- Supports the body of a mouse or a rat, up to 5 N, while a separate frame holds its head.
- Datum: below the ear line's middle, on the deck; y toward the nose, z up.
- The body lies at z 52; the ears are held at z 61, y 0. The jaw must hang free.
- Four legs, Ø14 with M6 threads, end at z 44, at x ±30, y −148 and −55.
- The head frame moves 12.5 mm every way. At its nearest, its arms reach x ±53, its rear wall y 76 and its floor z 32.
- A bite bar comes from the nose end. It sweeps x ±18.5 from y 17 onward, down to z 45.7. The screw of its nose clamp reaches x 25 from y 33 onward, and the clamp's pins reach down to z 37.7.
- Wiped after every animal; no glare under lamps.
- 30 a year.

The bed must carry the body up to the neck, yet leave jaw and bite bar free. So it is a plate with a notch at its head end. The notch is 60 mm wide all the way from y −14, which clears the bite bar's ±18.5 mm sweep and, by 5 mm, its clamp's screw. The bite bar alone would let it narrow to 20 mm at y −14, but the jaw moves with the head frame: 12.5 mm aside and 12.5 mm toward the tail, the middle of the ear line stands at x 12.5, y −12.5. There the narrowed notch would reach only x 11, and the jaw would lie over the plate; this one reaches x 27, 15 mm past the jaw's middle.

The plate is 92 × 220 × 8 mm. Its edges at x ±46 stay 7 mm from the head frame's arms, and its end at y 57 stays clear of the rear wall.

Beside the notch two arms remain, 16 mm wide. Even if they were only 5 mm thick throughout, 5 N at a tip would bend one by 0.05 mm over 71 mm.

Four countersunk M6 screws lie flush, so nothing presses on the animal, and 8 mm leaves metal under their heads. Two shallow grooves run along the underside. 6061 plate is milled in two set-ups and painted black against glare. The top edges of the plate and its notch are rounded by 1 mm before painting: left sharp, one would press into the throat, and all would catch the cloth.

CAD program (build123d, mm):

```python
"""Bed."""

import math
from build123d import *

CLEAR = {2: 2.4, 2.5: 2.9, 3: 3.4, 4: 4.5, 5: 5.5, 6: 6.6, 8: 9, 10: 11}
DEEP_TOOL = 7
BED = (92, 220, 8)
BED_Y = -53
BED_TOP = 52
BED_LEGS = (30, -148, -55)
BED_GROOVE, BED_GROOVE_X = (6, 3), 40
BED_NOTCH = (30, -14)  # half width and start; the head hangs free over it, wherever its frame stands
BED_ROUND = 1  # the throat lies over a top edge, and a cloth passes over them all
Z = Vector(0, 0, 1)
DOWN = (Align.CENTER, Align.CENTER, Align.MAX)
BOTH = (-1, 1)


def spots(points, way):
    """Places of holes or screws; each one's z points out of the work."""
    return [Location(Plane(tuple(p), z_dir=way)) for p in points]


def deeper(places, by):
    return [p * Pos(0, 0, -by) for p in places]


def drill(places, d, depth):
    with Locations(*places):
        Cylinder(d / 2, depth, align=DOWN, mode=Mode.SUBTRACT)


def countersink(places, m, depth):
    drill(places, CLEAR[m], depth)
    with Locations(*places):
        Cone(m / 2, 1.12 * m + 0.1, 0.62 * m + 0.1, align=DOWN, mode=Mode.SUBTRACT)


def upward(sketch, z0, z1, mode=Mode.ADD):
    extrude(Plane.XY.offset(z0) * sketch, amount=abs(z1 - z0), dir=(0, 0, math.copysign(1, z1 - z0)), mode=mode)


def outline(*corners, r=0):
    """A polygon; a corner's third number, or else r, is its radius."""
    points = [tuple(c[:2]) for c in corners]
    if sum(a[0] * b[1] - a[1] * b[0] for a, b in zip(points, points[1:] + points[:1])) < 0:
        points.reverse()
    with BuildSketch() as sketch:
        Polygon(*points, align=None)
        for c in corners:
            if radius := (c[2] if len(c) > 2 else r):
                fillet(sketch.vertices().sort_by_distance((c[0], c[1], 0))[0], radius)
    return sketch.sketch


def oblong(w, h, r=0, at=((0, 0),)):
    with BuildSketch() as sketch:
        with Locations(*at):
            if r >= min(w, h) / 2:
                SlotOverall(max(w, h), min(w, h), rotation=90 * (h > w))
            elif r:
                RectangleRounded(w, h, r)
            else:
                Rectangle(w, h)
    return sketch.sketch


LEG_PLACES = spots([(s * BED_LEGS[0], y, 0) for s in BOTH for y in BED_LEGS[1:]], Z)

(half, start), low = BED_NOTCH, BED_TOP - BED[2]
with BuildPart() as bed:
    upward(oblong(BED[0], BED[1], 6, [(0, BED_Y)]), low, BED_TOP)
    upward(outline((-half, start), (half, start), (half, BED[1]), (-half, BED[1]), r=DEEP_TOOL), low, BED_TOP, Mode.SUBTRACT)
    fillet(bed.faces().sort_by(Axis.Z)[-1].edges(), BED_ROUND)
    upward(oblong(BED_GROOVE[0], BED[1], 0, [(s * BED_GROOVE_X, BED_Y) for s in BOTH]), low, low + BED_GROOVE[1], Mode.SUBTRACT)
    countersink(deeper(LEG_PLACES, -BED_TOP), 6, BED[2])

result = bed.part
```
